Refrigerant vapour has to get from an air conditioner's coil to a joint outside the house. Positions in mm: x to the right of the unit's middle, y out from the wall's inner face into the room, z up from the unit's lower edge.

Start: a copper coil tube, 7 outside, that points right and ends at x 246, y 35.3, z 182.3. A steel plate stands 8 behind its end. Finish: a brass union on the axis x 357, z 82, with a socket of 9.6 bore and 7 deep, whose floor lies 210 behind the wall's inner face.

Keep clear of the motor's towers (x 254 to 342, up to z 172) and of the case's side at x 387, and leave room for 4 of lagging all round. The opening in the unit's back spans x 345 to 381, z 52 to 121. R32 at 42 bar, both directions. One per unit, 200,000 a year.

Two square bends are enough: right above the motor's towers, down beside them, then back through the wall. With lagging the pipe clears the towers' tops by nearly 2 mm, but the right-hand tower's top corner by less than 1 mm, as the first bend begins 5 mm before it.

The tube is annealed copper, 9.52 x 1.2 mm. The outside fits the union's 9.6 mm socket. The thick wall is there for the other end: it leaves a bore of 7.12 mm, which slides 7 mm over the coil tube, so neither end needs a reducer or a flared socket. Both joints are brazed. Pressure alone would ask for much less, as 4.2 x 4.16 / 1.2 gives 15 MPa.

Both bends have a centre-line radius of 20 mm, about twice the diameter, so one bending tool makes them. Between them 60 mm stays straight for the clamp. The developed length is about 446 mm.

The part in FreeCAD (millimetres):

```python
"""Gas pipe. x and z are the brief's, but y runs the other way, from the room out through the wall."""

from math import cos, radians, sin, sqrt
import FreeCAD as App
import Part
from FreeCAD import Vector

FIN_X = -348
COIL_L = 585
TUBE_PITCH = 21
ROW_PITCH = 12.7
SHEET_X = FIN_X + COIL_L
HOLES = [((k + 0.5) * TUBE_PITCH / 2, ROW_PITCH * (0.5 if k % 2 else 1.5)) for k in range(8)]
SLABS = [(y, z, radians(a)) for y, z, a in ((-156, 89, 90), (-156, 174, 45), (-95.5, 233.5, -45))]
TUBES = [(y + u * cos(a) - v * sin(a), z + u * sin(a) + v * cos(a)) for y, z, a in SLABS for u, v in HOLES]
GAS = (9.52, 1.2)
HOUSE_WALL = 200  # the tails pass a wall so thick, and are joined outside it
GAS_RUN = [(SHEET_X + 2, *TUBES[-1]), (357, *TUBES[-1]), (357, TUBES[-1][0], 82), (357, HOUSE_WALL + 10, 82)]
GAS_R = 20


def make_path(points, radius):
    """Wire through the points, its square corners rounded to the radius."""
    edges = []
    start = points[0]
    for before, corner, after in zip(points, points[1:], points[2:]):
        back = (before - corner).normalize() * radius
        ahead = (after - corner).normalize() * radius
        middle = corner + (back + ahead) * (1 - sqrt(0.5))
        edges.append(Part.LineSegment(start, corner + back).toShape())
        edges.append(Part.Arc(corner + back, middle, corner + ahead).toShape())
        start = corner + ahead
    edges.append(Part.LineSegment(start, points[-1]).toShape())
    return Part.Wire(edges)


def make_pipe(run, radius, d, wall):
    points = [Vector(*p) for p in run]
    path = make_path(points, radius)
    outer, inner = [
        path.makePipeShell([Part.Wire(Part.makeCircle(r, points[0], points[1] - points[0]))], True, False)
        for r in (d / 2, d / 2 - wall)
    ]
    return outer.cut(inner)


result = make_pipe(GAS_RUN, GAS_R, *GAS)
Part.show(result)
```
